The wrist cuff of a powered glove opens on the palm side. One piece closes that side, anchors the closing strap and lets the control sleeve in.

- Datum: the middle of the wrist's palm side, u toward the hand, v round the wrist toward the little finger.
- The wrist is an oval: 9 mm flat at u = 0, then a 36 mm radius for 22°, 2 mm flat, then a 20 mm radius round the flank. Each side flares 5.5° toward the hand.
- The glove's palm is sewn along the front edge, from u = 17 at v = 0 to u = 26 at v = 41, where the cuff's opening begins.
- The cuff's fixed end meets this piece edge to edge at v = 0, from u = -26 to u = 17, and is sewn to it.
- A braided sleeve 8 mm across enters at u = -13, v = 25, slanted 50° from square to the cloth, and is sewn there. It heads toward the hand and 24° toward the palm's middle.
- The strap's root is sewn on the outside and is pulled tight daily.
- 300 a year.

Four things meet here: a seam to the palm, a seam to the cuff, a strap root and a sleeve. A 1.5 mm napped loop fabric is thick enough to hold the strap's stitches and soft against the wrist. It is laser-cut flat, slot included, and takes the wrist's curve when sewn. The program draws the finished outline. Cut to that, the piece would have no cloth for its two seams, so the cutting outline adds 6 mm of seam allowance along the front edge and the edge at v = 0. The seams take both up, and the sewn piece has the drawn size and meets the cuff edge to edge.

The front edge follows the given seam. The rear edge runs 25 to 26 mm behind the datum, far enough to carry the sleeve's slot. The slot is round-ended, 14.5 x 8.5 mm, its length along the sleeve's heading, because a sleeve that enters at a slant needs an opening longer than its own diameter. At 50° through 1.5 mm of cloth the 8 mm sleeve needs 8 / cos 50° + 1.5 × tan 50° = 14.2 mm; a round hole of 10.5 mm would be 3.7 mm too short.

About 5 mm of cloth remains between the slot and the rear edge for the stitches that hold the sleeve. For this the rear edge's corner at the cuff's opening lies at u = -25; at u = -22 only 3 mm would remain. The corner at v = 0 is level with the cuff's fixed end.

CAD program (build123d, mm):

```python
"""Cuff tab."""

import math
from build123d import *

CUFF_CLOTH = 1.5
WRIST_FLAT, WRIST_BACK_R, WRIST_SIDE_R, WRIST_SWEEP, WRIST_LAND, WRIST_FLARE = 9, 36, 20, 22, 2, 5.5
TAB_PATTERN = [(-25.8, 0.2, 1), (16.9, 0.3, 1), (18.7, 28, 30), (26, 41.3, 1), (-25, 36, 1)]  # from the palm's middle to the cuff's opening; finished outline, to which the cut adds 6 at the front edge and at v = 0
TAIL_HOLE = (-13, 25)
TAIL_SLOT, TAIL_HEADING = (14.5, 8.5), -24  # the sleeve enters at a slant, toward the hand and the palm's middle


def steps(start, end, count):
    return [start + (end - start) * i / count for i in range(count + 1)]


def sin(angle):
    return math.sin(math.radians(angle))


def cos(angle):
    return math.cos(math.radians(angle))


def rolled(rolls, thick, run, high):
    """Across and up from a wing's line, after run of flat pattern, high above the inner face."""
    across = up = turned = 0
    for radius, angle, flat in rolls:
        part = min(angle, math.degrees(run / (radius + thick / 2)))
        across += radius * (sin(turned + part) - sin(turned))
        up += radius * (cos(turned + part) - cos(turned))
        turned, run = turned + part, max(0, run - math.radians(part) * (radius + thick / 2))
        part = min(run, flat)
        across, up, run = across + part * cos(turned), up - part * sin(turned), run - part
    return across + run * cos(turned) + high * sin(turned), up - run * sin(turned) + high * cos(turned)


def wing_plane(wing):
    start, skew, side, _ = wing
    return Plane((0, start, 0), x_dir=(-side * sin(skew), side * cos(skew), 0), z_dir=(side * cos(skew), side * sin(skew), 0))


def on_panel(wings, thick, u, v, high=0):
    """Where the point u, v of a flat pattern lies on the rolled panel."""
    for wing in wings:
        flat = wing_plane(wing).to_local_coords(Vector(u, v, 0))
        if flat.X > 0:
            return wing_plane(wing).from_local_coords((*rolled(wing[3], thick, flat.X, high), flat.Z))
    return Vector(u, v, high)


def square_to(wings, thick, u, v, heading=0):
    """A frame on the rolled panel, its x along a heading in the flat pattern."""
    foot = on_panel(wings, thick, u, v)
    ahead = on_panel(wings, thick, u + cos(heading), v + sin(heading))
    return Plane(foot, x_dir=ahead - foot, z_dir=on_panel(wings, thick, u, v, 1) - foot).location


def corner_arcs(corners):
    """Start, middle and end of the arc at each corner (u, v, radius)."""
    ends = []
    for before, (u, v, radius), after in zip(corners[-1:] + corners[:-1], corners, corners[1:] + corners[:1]):
        corner = Vector(u, v)
        a, b = (Vector(before[:2]) - corner).normalized(), (Vector(after[:2]) - corner).normalized()
        half = a.get_angle(b) / 2
        back = radius * cos(half) / sin(half)
        ends.append((corner + a * back, corner + (a + b).normalized() * radius * (1 / sin(half) - 1), corner + b * back))
    return ends


def pattern(corners):
    """A flat outline with rounded corners."""
    ends = corner_arcs(corners)
    with BuildLine(mode=Mode.PRIVATE) as edge:
        for arc, following in zip(ends, ends[1:] + ends[:1]):
            ThreePointArc(*arc)
            Line(arc[2], following[0])
    return Face(edge.wire())


def rolled_band(wings, thick, reach):
    """Cloth rolled over both wings, reach to each side of the middle."""
    parts = []
    for wing in wings:
        run, edges = 0, [Edge.make_line((0, 0), (0, thick))]
        for radius, angle, flat in wing[3]:
            arc = math.radians(angle) * (radius + thick / 2)
            for high in (0, thick):
                start, middle, end, land = (rolled(wing[3], thick, run + d, high) for d in (0, arc / 2, arc, arc + flat))
                edges += [Edge.make_three_point_arc(start, middle, end), Edge.make_line(end, land)]
            run += arc + flat
        edges.append(Edge.make_line(rolled(wing[3], thick, run, 0), rolled(wing[3], thick, run, thick)))
        plane = wing_plane(wing)
        leaf = Solid.extrude(plane.offset(-reach) * Face(Wire(edges)), plane.z_dir * 2 * reach)
        closes = sum(roll[1] for roll in wing[3]) == 180
        parts.append(leaf.split(Plane((0, wing[2] * 0.02, 0), z_dir=(0, wing[2], 0))) if closes else leaf)
    middle = Wire.make_polygon([wing_plane(wing).from_local_coords((0, 0, end)) for wing in wings for end in (-reach, reach)])
    return Solid.extrude(Face(middle), (0, 0, thick)).fuse(*parts)


def panel(wings, thick, corners, reach=44):
    """A flat pattern, rolled."""
    blank = rolled_band(wings, thick, reach)
    flat, knife = pattern(corners), []
    for edge in flat.edges():
        spots = [edge @ t for t in steps(0, 1, max(5, round(edge.length / 1.5)))]
        rails = [Edge.make_spline([on_panel(wings, thick, p.X, p.Y, high) for p in spots], parameters=list(range(len(spots)))) for high in (-0.5, thick + 0.5)]
        knife.append(Face.make_surface_from_curves(*rails))
    seed = on_panel(wings, thick, flat.center().X, flat.center().Y, thick / 2)
    return next(s for part in blank.split(Shell(knife), Keep.ALL) for s in part.solids() if s.is_inside(seed))


def wrist_wings(lift=0, flare=WRIST_FLARE):
    """The oval of the wrist, lift outside the skin, from the middle of its palm side round both sides."""
    back, flank = WRIST_BACK_R + lift, WRIST_SIDE_R + lift
    rolls = ((back, WRIST_SWEEP, WRIST_LAND), (flank, 180 - 2 * WRIST_SWEEP, WRIST_LAND), (back, WRIST_SWEEP, WRIST_FLAT))
    return tuple((side * WRIST_FLAT / 2, side * flare, side, rolls) for side in (1, -1))


# The cuff opens under the strap, whose root is sewn to this piece
with BuildPart() as tab:
    add(panel(wrist_wings(), CUFF_CLOTH, TAB_PATTERN))
    with BuildSketch(Plane(square_to(wrist_wings(), CUFF_CLOTH, *TAIL_HOLE, TAIL_HEADING))):
        SlotOverall(*TAIL_SLOT)
    extrude(amount=2 * CUFF_CLOTH, both=True, mode=Mode.SUBTRACT)

result = tab.part
```
